Needed: one part that holds down two gearboxes, side by side in a welding arm's forearm, while their belts try to tip them forward.

- Both gearbox tops are flat, 40 mm wide and at the same height, with an 11 mm gap between them.
- An M4 thread in the forearm lies under the middle of the gap, 35 mm behind the output shafts.
- The output pulleys are up to 41 mm across. The nearer motor's flange starts 50 mm behind the shafts.
- The belts pull up to 120 N and 80 N, 59 and 52 mm above the gearboxes' seats. The gearboxes tip about an edge 35 mm ahead of the shafts.
- Both gearboxes must slide 1.5 mm each way under it when it is slack.
- One for each arm, so 500 a year.

One bar across both gearboxes, with one screw in the gap, holds them together and frees both for tensioning.

The belts tip with 120 × 0.059 + 80 × 0.052 = 11 N m. Over the 70 mm from front edge to screw, that asks about 160 N. An M4 screw gives far more, so its tension sets the bar's thickness. At 2 kN, with each half bearing 10 mm from the screw, the hole's section sees 10,000 / (11.5 × 6.35² / 6) = 130 MPa. Mild steel 6.35 mm thick carries that, but the screw must be tightened to 1.6 N m only. The usual 3 N m for an M4 of class 8.8 would nearly double the stress, past the steel's yield of 235 MPa.

At 60 mm long, the bar laps each gearbox by 24.5 mm. At 16 mm wide, it lies between 27 and 43 mm behind the shafts, clear of pulleys and motor flange even when a drive is slid 1.5 mm.

It is laser cut, drilled 4.5 mm in the middle, tumbled and zinc plated.

CAD program (build123d, mm):

```python
"""Motor clamp."""

import math
from typing import NamedTuple
from build123d import *

PLATE = 6.35
COARSE = {3: 0.5, 4: 0.7, 5: 0.8, 6: 1, 8: 1.25, 10: 1.5, 12: 1.75, 16: 2}
CLEARANCE = {3: 3.4, 4: 4.5, 5: 5.5, 6: 6.6, 8: 9, 10: 11, 12: 13.5, 16: 17.5}


def sin(a):
    return math.sin(math.radians(a))


def cos(a):
    return math.cos(math.radians(a))


def tan(a):
    return math.tan(math.radians(a))


def polar(r, a, about=(0, 0)):
    return about[0] + r * cos(a), about[1] + r * sin(a)


def corners(w, h, about=(0, 0)):
    return [(about[0] + i * w / 2, about[1] + j * h / 2) for i, j in ((1, -1), (1, 1), (-1, 1), (-1, -1))]


def top(z):
    return Plane.XY.offset(z)


def oblong(w, h, r, about=(0, 0)):
    return [(u, v, r) for u, v in corners(w - 2 * r, h - 2 * r, about)]


def around(circles, inset=0):
    """The outline that wraps circles (u, v, r), anticlockwise; a negative r is a hollow curve, 0 a corner."""
    circles = [(u, v, r - inset) for u, v, r in circles]
    if len(circles) == 1:
        return Wire.make_circle(circles[0][2], Plane((*circles[0][:2], 0)))
    runs = []
    for (u0, v0, r0), (u1, v1, r1) in zip(circles, circles[1:] + circles[:1]):
        out = math.degrees(math.atan2(v1 - v0, u1 - u0) - math.acos((r0 - r1) / math.hypot(u1 - u0, v1 - v0)))
        runs.append((polar(r0, out, (u0, v0)), polar(r1, out, (u1, v1)), out))
    edges = []
    for (u, v, r), (_, arrive, a), (leave, end, b) in zip(circles, runs[-1:] + runs, runs):
        if r:
            sweep = (b - a) % 360 if r > 0 else -((a - b) % 360)
            edges.append(Edge.make_three_point_arc(arrive, polar(r, a + sweep / 2, (u, v)), leave))
        edges.append(Edge.make_line(leave, end))
    return Wire(edges)


def sketch(plane, circles, inset=0):
    return plane * Face(around(circles, inset))


def half_section(points):
    """The section (radius, z[, chamfer]) of a round piece, for a revolve about Z."""
    path = []
    for a, p, b in zip(points[-1:] + points, points, points[1:] + points[:1]):
        here = Vector(p[0], 0, p[1])
        path += [here + (Vector(q[0], 0, q[1]) - here).normalized() * p[2] for q in (a, b)] if len(p) > 2 else [here]
    return Face(Wire.make_polygon(path))


def turned(plane, points, at=(0, 0)):
    return Solid.revolve(half_section(points), 360, Axis.Z).moved(plane.location * Pos(*at))


class Holes(NamedTuple):
    """Holes into a face. kind: drill, ream or tap; sink: a counterbore (d, depth), whose floor is flat or a drill's point;
    above: how far metal stands over the face."""
    face: Plane
    spots: list
    d: float
    depth: float
    kind: str = "drill"
    through: bool = True
    sink: tuple = None
    above: float = 0
    pitch: float = None
    point: bool = False

    @property
    def floor(self):
        return self.sink[1] + self.point * (self.sink[0] - self.d) / 2 * tan(31) if self.sink else 0

    @property
    def lead(self):
        return self.pitch or COARSE[self.d]

    @property
    def core(self):
        return round(self.d - self.lead + 1e-6, 1)

    def cutters(self):
        r, end = self.d / 2, -self.depth - 0.5 * self.through
        wall = [(r, self.above + 0.2), (r, end)]
        if self.sink:
            wall[:1] = [(self.sink[0] / 2, self.above + 0.2), (self.sink[0] / 2, -self.sink[1]), (r, -self.floor)]
        if self.kind == "tap" and not self.through:
            wall += [(self.core / 2, end), (self.core / 2, end - 2 * self.lead)]
        return [turned(self.face, [(0, wall[0][1]), *wall, (0, wall[-1][1])], at) for at in self.spots]

    def places(self, lift=0):
        return [self.face.location * Pos(u, v, lift - self.floor) for u, v in self.spots]

    def threads(self):
        ends = [[list(self.face.from_local_coords((*at, z))) for z in (0, -self.depth)] for at in self.spots]
        return [{"male": False, "d": self.d, "pitch": self.lead, "from": a, "to": b} for a, b in ends]


def cleared(face, spots, m, depth, **more):
    return Holes(face, spots, CLEARANCE[m], depth, **more)


def machine(*features):
    """Cuts the features out of the part being built."""
    add([cutter for feature in features for cutter in feature.cutters()], mode=Mode.SUBTRACT, clean=False)


class Blank(NamedTuple):
    """A flat piece on z = 0: its outline, the windows cut with it, and the holes drilled afterwards."""
    thickness: float
    outline: list
    windows: list
    drilled: tuple = ()


MOTOR_CLAMP = Blank(PLATE, oblong(16, 60, 3), [], (cleared(top(PLATE), [(0, 0)], 4, PLATE),))  # it holds both gearboxes down against their belts
blank = MOTOR_CLAMP

with BuildPart() as plate:
    with BuildSketch():
        add(sketch(Plane.XY, blank.outline))
        add([sketch(Plane.XY, window) for window in blank.windows], mode=Mode.SUBTRACT)
    extrude(amount=blank.thickness)
    if blank.drilled:
        machine(*blank.drilled)

result = plate.part
```
